Inside the balance a motor and cam tilt a fork, which lowers a calibration weight. This bracket carries all of them and must need no adjustment. Datum: x = 0 in the middle plane, y = 0 at the fork's pivot and rearward positive, z = 0 on the base's bosses.

The bosses are 7 mm across, tapped M3, at x 10, y 1 and 27. The fork is 40 mm wide and swings about 4° on a 3 mm pin at z 34.8. The motor's shaft lies along x at y 24, z 14. Its face, 12 mm from front to rear and 10 mm high, points right, 21.8 mm left of the middle, with a 4 mm boss and M1.6 threads 4.5 mm to the front and rear. A cam sensor's M3 lug is screwed down at x 2, y 24.

The weight hangs at y 60 and loads the fork with 3.7 N, so the fork presses the cam, at x -15, down with 9.3 N and pulls the pin up with 5.6 N. A shield's wall stands at y -7.5, and the weighing cell starts at y 49. Closed, dry space. 3,000 a year.

An error in height between cam and pivot reaches the weight 60 / 24 = 2.5 times larger. Both therefore sit in one piece, and their holes are drilled in one jig after bending, so the bends add no error and nothing needs setting.

The piece is a channel of 1.5 mm galvanised sheet, laser cut and bent, which needs no tool of its own at 3,000 a year. In a dry, closed space the zinc is protection enough.

The cheeks stand 40.6 mm apart inside, which guides the 40 mm fork with 0.3 mm on each side. The cam sits nearer the left cheek, which takes (5.6 + 9.3 x 15 / 21) / 2 = 6.1 N from the pin, or 6.1 / (3 x 1.5) = 1.4 MPa in its hole. The cheeks are tall only at the front, round the pivot. Further back they drop to 7 mm above the motor's shaft, which still covers the gearbox's face.

The motor is screwed to the outside of the left cheek, which keeps the inside free for cam and fork. Its screws go in from the inside, though, and the right cheek stands 39 mm in front of their heads and 7 mm above their axes, so past a closed cheek a straight driver could not reach them squarely. The right cheek therefore has two 5 mm holes, at y 19.5 and 28.5, z 14, which let through the driver and the screws' 3.2 mm heads. The screws are tightened before the cam goes on, as it covers them. The web lies on the two bosses and also takes the sensor's lug.

The model, in CadQuery:

```python
"""Lift bracket. Here the fork's pivot lies at y = 126 and the tops of the base's bosses at z = 22; x is as in the brief."""

import cadquery as cq

M3_CLEAR = 3.4
LIFT_Z, LIFT_T, LIFT_Y, LIFT_SCREWS = 22, 1.5, (120, 160), [(10, 127), (10, 153)]
CAM_Y = 150
CAM_Z = 36
CAM_X = -18
CAM_D = 20
CAM_W = 6
THROW = 0.8
CAM_SENSOR_X = CAM_X + CAM_W + 10
LUG_SCREW = (CAM_SENSOR_X + 4, CAM_Y)
FORK_W = 40
FORK_DROP = 10
PIVOT_Y, PIVOT_Z, PIVOT_D = 126, CAM_Z + CAM_D / 2 + THROW + FORK_DROP, 3
CHEEK_X, PIVOT_HOLE, MOTOR_HOLES = FORK_W / 2 + 0.3 + LIFT_T, PIVOT_D + 0.1, [(0, 4.1), (-4.5, 1.8), (4.5, 1.8)]  # boss and screws of an N20 gear motor
DRIVER_HOLE = 5  # in the right cheek, for the driver that tightens the motor's screws


def holes(face, places, d, depth):
    """Holes that enter at each place, against its z."""
    return face.pushPoints(places).circle(d / 2).extrude(-depth)


def channel(width, z, y0, y1, side):
    """A web of LIFT_T with its underside at z, and two flanges, left and right, that rise from its bends."""
    t = LIFT_T
    height = max(p[1] for p in side) - z
    inside = (
        cq.Workplane("XY", origin=(0, (y0 + y1) / 2, z + t))
        .box(width - 2 * t, y1 - y0, height, centered=(True, True, False))
        .edges("|Y").edges("<Z").fillet(t)
    )
    return (
        cq.Workplane("YZ")
        .polyline(side).close()
        .extrude(width / 2, both=True)
        .edges("|Y").edges("<Z").fillet(2 * t)
        .cut(inside)
    )


def cheek():
    y0, y1 = LIFT_Y
    return [(y0, LIFT_Z), (y1, LIFT_Z), (y1, CAM_Z + 7), (PIVOT_Y + 14, CAM_Z + 7), (PIVOT_Y + 5, PIVOT_Z + 5), (y0, PIVOT_Z + 5)]


right = cq.Workplane("YZ", origin=(CHEEK_X, 0, 0))
left = cq.Workplane("ZY", origin=(-CHEEK_X, 0, 0))
web = cq.Workplane("XY", origin=(0, 0, LIFT_Z + LIFT_T))

part = channel(2 * CHEEK_X, LIFT_Z, *LIFT_Y, cheek())
part = part.cut(holes(right, [(PIVOT_Y, PIVOT_Z)], PIVOT_HOLE, 2 * CHEEK_X))
for y, d in MOTOR_HOLES:
    part = part.cut(holes(left, [(CAM_Z, CAM_Y + y)], d, LIFT_T))
part = part.cut(holes(right, [(CAM_Y + y, CAM_Z) for y, _ in MOTOR_HOLES[1:]], DRIVER_HOLE, LIFT_T))
part = part.cut(holes(web, LIFT_SCREWS + [LUG_SCREW], M3_CLEAR, LIFT_T))

result = part
```
